- Joins a robot's forearm to its wrist reducer and holds two gear pairs in oil.
- Datum: the forearm's front face, forwards positive, all on its axis.
- Forearm: bore 204, face 240 across.
- Motor behind: face at −5, pilot 95, four M8 on a 115 circle; its shaft needs a 25 x 47 x 7 seal.
- Coupling from the motor to the shaft on the axis: 40 across, from +9.4 to +53.4. Its rear set screw, at +16.4, is tightened from the side with the motor in place.
- Reducer in front at +126: body 200, reaching 8 back; flange 240, with 20 holes for M8 on a 220 circle, in four groups of five.
- Bearing 30 x 47 x 9 on the axis, from +56 to +65.
- Two pinion shafts, 85 above and below, each in two 20 x 42 x 12 bearings starting at +13 and +51, with a 20 x 30 x 7 seal behind. Pinions, 42 across, mesh with 136 mm gears between +67 and +113.
- Load: 3.0 kN m of twist, 1.8 kN m of bending.
- The wrist is built on a bench first.
- 1,500 a year.

The housing rides at the end of a long arm, so it is aluminium A356; iron would weigh over two and a half times as much. Sand casting gives the gear room and two side pockets behind it. The central seats are then turned, which puts motor, bearing and reducer on one axis.

The gear room is 194 mm across. The pinions reach further out, to 106 mm from the axis, so each gets its own 48 mm bore from the front. That still leaves at least 10 mm to the outside, which is 240 mm like its neighbours.

Of the reducer's 20 screws, eight M8 end in this housing, so the wrist holds together on the bench. The other twelve pass right through into the forearm. They grip with about 12 × 28 kN × 0.12 × 0.11 m = 4.4 kN m, more than the 3.0 of twist. Their holes are drilled from both ends to meet in the middle. The rear pilot has 0.12 mm of play, as it need not centre closely.

The part in CadQuery (millimetres):

```python
"""Wrist housing.

Z runs forwards along the axis, and Y up. Z = 0 is the wrist's centre, so the forearm's front face, the brief's datum, lies at Z = -437.
"""

from math import acos, atan2, cos, hypot, pi, radians, sin, tan
import cadquery as cq

DRAFT = 1.5
LEAD = 0.5
PILOT_PLAY = 0.12
PITCH = {6: 1, 8: 1.25}  # ISO 261
CLEAR = {8: 9}
BEARING = {"6004": (20, 42, 12)}
THRUST_WASHER = (12, 24, 1.5)
SEAL = {"A6": (25, 47, 7), "pinion": (20, 30, 7)}  # DIN 3760


def polar(r, angle):
    return r * cos(radians(angle)), r * sin(radians(angle))


def ring(pcd, count, start=0):
    return [polar(pcd / 2, start + 360 * k / count) for k in range(count)]


def groups(pcd, middles, count, step):
    """A bolt circle whose holes stand in groups about the given angles."""
    return [polar(pcd / 2, a + step * (k - (count - 1) / 2)) for a in middles for k in range(count)]


def broken(profile):
    """The corners of a profile; a third number at a corner is a chamfer."""
    points = []
    for before, here, after in zip(profile[-1:] + profile, profile, profile[1:] + profile[:1]):
        corner = cq.Vector(*here[:2])
        if here[2:]:
            ends = [corner + (cq.Vector(*p[:2]) - corner).normalized() * here[2] for p in (before, after)]
        else:
            ends = [corner]
        points += [(p.x, p.y) for p in ends]
    return points


def turned(profile):
    """A profile of (radius, z) revolved about Z."""
    return cq.Workplane("XZ").polyline(broken(profile)).close().revolve(360, (0, 0), (0, 1))


def tapped(workplane, points, m, depth, pitch=None):
    """Threaded holes, each with its drill point, that run from the workplane against its normal."""
    pitch = pitch or PITCH[m]
    core = round(m - pitch + 0.01, 1)
    end = depth + 2.5 * pitch
    tool = turned([(0, 1), (m / 2, 1), (m / 2, -depth), (core / 2, -depth), (core / 2, -end), (0, -end - 0.3 * core)]).val()
    return workplane.pushPoints(points).eachpoint(lambda loc: tool.moved(loc), True)


def belt(circles, z=0, inset=0):
    """The outline that wraps circles (x, y, r) counter-clockwise."""
    circles = [(x, y, r - inset) for x, y, r in circles]
    spans = zip(circles, circles[1:] + circles[:1])
    normals = [atan2(b[1] - a[1], b[0] - a[0]) - acos((a[2] - b[2]) / hypot(b[0] - a[0], b[1] - a[1])) for a, b in spans]
    outline = cq.Workplane("XY", origin=(0, 0, z))
    for k, (x, y, r) in enumerate(circles):
        start = normals[k - 1]
        turn = (normals[k] - start) % (2 * pi)
        first, middle, last = [(x + r * cos(t), y + r * sin(t)) for t in (start, start + turn / 2, start + turn)]
        outline = outline.lineTo(*first) if k else outline.moveTo(*first)
        outline = outline.threePointArc(middle, last)
    return outline.close()


def pad(circles, z0, z1, draft=DRAFT):
    """A belt outline drawn from z0 to z1, narrowing by the draft."""
    ends = belt(circles, z0), belt(circles, z1, abs(z1 - z0) * tan(radians(draft)))
    return cq.Workplane(obj=cq.Solid.makeLoft([e.val() for e in ends], True))


QUARTERS = (45, 135, 225, 315)
A4_CASE_HOLES = groups(220, QUARTERS, 5, 11)
A4_FACE = -311
A6_MOTOR_PILOT_D, A6_MOTOR_PCD, A6_MOTOR_SCREW = 95, 115, 8

PORT_M, PORT_PITCH = 12, 1.5  # DIN 908 plugs

WRIST_BACK = -437
SHAFT_OFFSET = 85
ARM_PILOT_D = 204
WRIST_SCREWS = [p for k, p in enumerate(A4_CASE_HOLES) if k % 5 % 2 == 0]
A4_CASE_SCREWS = [p for p in A4_CASE_HOLES if p not in WRIST_SCREWS]
MOTOR_BACK, GEAR_FLOOR = WRIST_BACK - 5, -372
PINION_BEARING_Z = -424
HOUSING_PILOT_R, A6_SEAT_R = (ARM_PILOT_D - PILOT_PLAY) / 2, A6_MOTOR_PILOT_D / 2
A6_SEAL_Z, A6_SEAL_R, A6_SEAL_END = MOTOR_BACK + 4, SEAL["A6"][1] / 2, MOTOR_BACK + 4 + SEAL["A6"][2]
HOUSING_R, HOUSING_SEAM, SEAM_BREAK = 120, (119.4, -336, -334.9), 0.3
SEAM_R, SEAM_Z0, SEAM_Z1 = HOUSING_SEAM
WRIST_HOUSING = [(21, A6_SEAL_END), (A6_SEAL_R, A6_SEAL_END), (A6_SEAL_R, A6_SEAL_Z, LEAD), (A6_SEAT_R, A6_SEAL_Z), (A6_SEAT_R, MOTOR_BACK, LEAD),
                 (HOUSING_PILOT_R, MOTOR_BACK, LEAD), (HOUSING_PILOT_R, WRIST_BACK),
                 (HOUSING_R, WRIST_BACK, 1),
                 (HOUSING_R, SEAM_Z0, SEAM_BREAK), (SEAM_R, SEAM_Z0), (SEAM_R, SEAM_Z1), (HOUSING_R, SEAM_Z1, SEAM_BREAK),
                 (HOUSING_R, A4_FACE, 1), (100, A4_FACE, LEAD), (100, A4_FACE - 9), (97, A4_FACE - 9), (97, GEAR_FLOOR),
                 (23.5, GEAR_FLOOR, LEAD), (23.5, GEAR_FLOOR - 9), (21, GEAR_FLOOR - 9)]
HOUSING_POCKET = [(70, 0, 21), (48, 52, 19), (48, -52, 19)]
PORT_X = 115
HOUSING_PORTS = [(y, -345) for y in (-18, 18)]
A5_SHAFT_Z = -382
COUPLING_L = 44
A6_COUPLING_Z = A5_SHAFT_Z - THRUST_WASHER[2] - 0.1 - COUPLING_L
KEY_PORT = (0, A6_COUPLING_Z + 7)  # the coupling's rear set screw is reached through this plug
STOP_SCREW_L, STOP_SCREW_TIP = 16, 2.5  # its tip stands before a bearing's outer ring and keeps it on its shoulder
STOP_Y = SHAFT_OFFSET + BEARING["6004"][1] / 2 - STOP_SCREW_TIP + STOP_SCREW_L + 0.5
STOP_Z = PINION_BEARING_Z + BEARING["6004"][2] + 3.2

# seal seat, bearing seat and gear clearance of a pinion, from the rear to the front
SEAL_R, BEARING_R = SEAL["pinion"][1] / 2, BEARING["6004"][1] / 2
PINION_BORE = [(0, MOTOR_BACK - 1), (SEAL_R + LEAD, MOTOR_BACK - 1), (SEAL_R + LEAD, MOTOR_BACK), (SEAL_R, MOTOR_BACK + LEAD),
               (SEAL_R, PINION_BEARING_Z), (BEARING_R, PINION_BEARING_Z), (BEARING_R, GEAR_FLOOR - LEAD), (BEARING_R + LEAD, GEAR_FLOOR),
               (24, GEAR_FLOOR), (24, A4_FACE + 1), (0, A4_FACE + 1)]


def port_plane():
    return cq.Workplane("YZ", origin=(PORT_X, 0, 0))


front = cq.Workplane("XY", origin=(0, 0, A4_FACE))
rear = cq.Workplane(cq.Plane((0, 0, MOTOR_BACK), (1, 0, 0), (0, 0, -1)))

part = turned(WRIST_HOUSING)

pocket = pad(HOUSING_POCKET, GEAR_FLOOR + 5, MOTOR_BACK + 33)
part = part.cut(pocket).cut(pocket.rotate((0, 0, 0), (0, 0, 1), 180))

pinion_bore = turned(PINION_BORE)
for y in (SHAFT_OFFSET, -SHAFT_OFFSET):
    part = part.cut(pinion_bore.translate((0, y, 0)))

# spot faces of the ports
part = part.cut(port_plane().pushPoints(HOUSING_PORTS + [KEY_PORT]).circle(11).extrude(6))

part = part.copyWorkplane(front).pushPoints(WRIST_SCREWS).hole(CLEAR[8])
part = part.cut(tapped(front, A4_CASE_SCREWS, 8, 18))
part = part.cut(tapped(rear, ring(A6_MOTOR_PCD, 4, 45), A6_MOTOR_SCREW, 19))

part = part.cut(tapped(port_plane(), HOUSING_PORTS, PORT_M, 26, PORT_PITCH))
part = part.cut(tapped(port_plane(), [KEY_PORT], PORT_M, 13, PORT_PITCH))
part = part.cut(port_plane().pushPoints([KEY_PORT]).circle(5).extrude(-96))

# stop screws of the pinion bearings
for plane, y in (("ZX", STOP_Y), ("XZ", -STOP_Y)):
    part = part.cut(tapped(cq.Workplane(plane, origin=(0, y, STOP_Z)), [(0, 0)], 6, STOP_SCREW_L + 2))

result = part
```
